A prosthetic finger's first segment is a tube with a motor in it, and this part closes the tube behind the motor against water and carries the joint of the fingertip. Taking that joint's axis as datum, it crosses the tube's centreline at a right angle; the tube's bore is 10.05 mm and the motor ends 9 mm below. The motor's lead leaves through a slot 2.1 mm wide in the tube's front wall, which runs from 18 mm below the axis to the tube's end and is filled with potting resin once this part is in. Two screws come in from the sides, each with a Ø2.96 mm shoulder that ends 4.3 mm from the middle and an M2 thread beyond it, and each brings about 280 N. The fingertip's fork turns 89° round the joint, and at full bend a pin in its lugs, which are 2 mm in radius, lies 4 mm in front of the axis and 5.2 mm below it. 1,200 a year.

One solid plug does both jobs: it seals the tube and gives the joint's screws a thread. It is 7075, turned to Ø10 mm, which leaves a thin, even gap for adhesive in the 10.05 mm bore, and then milled. It starts 0.05 mm behind the motor.

Round the joint it is cut down to a nose of 3.1 mm radius, so the fork can turn over it. In front and below, a hollow of 2.5 mm radius lies round the place that the fork's pin reaches at full bend. The lugs, with their 2 mm radius, sink into it with 0.5 mm to spare. Without the hollow they would strike the plug before the finger had closed. It leaves the plug's side only 0.6 mm high at the very front, and there the lead's slot takes away the wall to glue to. The plug therefore seals the tube only together with the potting resin in the slot, and adhesive and resin must meet without a break.

The M2 thread runs right through from side to side, so it is drilled and tapped in one pass for both screws. At each end a Ø3 mm recess begins 4.3 mm from the middle. It takes the shoulder, so the shoulder bears the side load and the thread only clamps.

The model, in OpenSCAD:

```openscad
/*
End cap.

The origin is on the knuckle's axis, at the segment's other end. The fingertip joint's axis runs along y through x = -9, z = 43.5; +x is the front, and +z points to the fingertip.
*/

$fn = 96;

MODULE = 0.5;
TEETH = 23;
SHIFT = 0.5;
WORM_PITCH_D = 6;
MOTOR_X = -(MODULE * (TEETH + 2 * SHIFT) + WORM_PITCH_D) / 2;
MOTOR_D = 10;
MOTOR_Z = 6.5;
MOTOR_L = 28;
FIRST_L = 43.5;
TIP_BEND = 26.3;
MIDDLE_RANGE = 89;
LINK_TIP = [3, 5.8];
NOSE_R = 3.1;
LUG_HOLLOW = 2.5;
PIVOT_SHOULDER = 3;
PIVOT_SEAT = 4.3;

// An [x, z] point after a turn about y.
function turned(point, degrees) =
    let (c = cos(degrees), s = sin(degrees))
    [point[0] * c + point[1] * s, point[1] * c - point[0] * s];

function wheel_r(w) = len(w) > 2 ? w[2] : 0;

// The direction from the wheels' centres to the belt's straight run from a to b.
function run_angle(a, b) =
    let (dx = b[0] - a[0], dy = b[1] - a[1])
    atan2(dy, dx) - acos((wheel_r(a) - wheel_r(b)) / norm([dx, dy]));

// The points round one wheel, between its neighbours on the belt.
function wheel_arc(before, w, after) =
    let (
        r = wheel_r(w),
        start = run_angle(before, w),
        turn = (run_angle(w, after) - start + 720) % 360,
        sweep = r < 0 ? turn - 360 : turn,
        steps = max(1, ceil(abs(sweep) * $fn / 360))
    )
    r == 0
        ? [[w[0], w[1]]]
        : [for (i = [0:steps])
            let (a = start + sweep * i / steps)
            [w[0] + r * cos(a), w[1] + r * sin(a)]];

// The face inside a belt laid anticlockwise round [x, y, radius]; a negative radius is hollow, none is a corner.
module belt(wheels) {
    n = len(wheels);
    polygon([
        for (i = [0:n - 1])
            each wheel_arc(wheels[(i + n - 1) % n], wheels[i], wheels[(i + 1) % n])
    ]);
}

// A side profile (x, z), extruded along y about its middle.
module across(width) {
    rotate([90, 0, 0])
        linear_extrude(width, center = true)
            children();
}

module cross_hole(d, at, length = 40) {
    translate([at[0], 0, at[1]])
        rotate([90, 0, 0])
            cylinder(d = d, h = length, center = true);
}

// What stays of the tube and the plug round the fingertip's joint: the fork's lugs swing into the hollow under it.
module nose() {
    tip = turned(LINK_TIP, TIP_BEND + MIDDLE_RANGE);
    belt([
        [4, -10],
        [4, 30],
        [MOTOR_X + 6.2, FIRST_L - 8.8],
        [MOTOR_X + tip[0], FIRST_L + tip[1], -LUG_HOLLOW],
        [MOTOR_X, FIRST_L, NOSE_R],
        [MOTOR_X - 6.2, FIRST_L - 2.5],
        [MOTOR_X - 6.2, -10]
    ]);
}

CAP_Z = MOTOR_Z + MOTOR_L + 0.05;

module cap() {
    difference() {
        intersection() {
            translate([MOTOR_X, 0, CAP_Z])
                cylinder(d = MOTOR_D, h = 14);
            across(20) nose();
        }
        cross_hole(2, [MOTOR_X, FIRST_L]);  // M2
        for (side = [-1, 1])
            translate([MOTOR_X, side * PIVOT_SEAT, FIRST_L])
                rotate([-side * 90, 0, 0])
                    cylinder(d = PIVOT_SHOULDER, h = 2);
    }
}

cap();
```
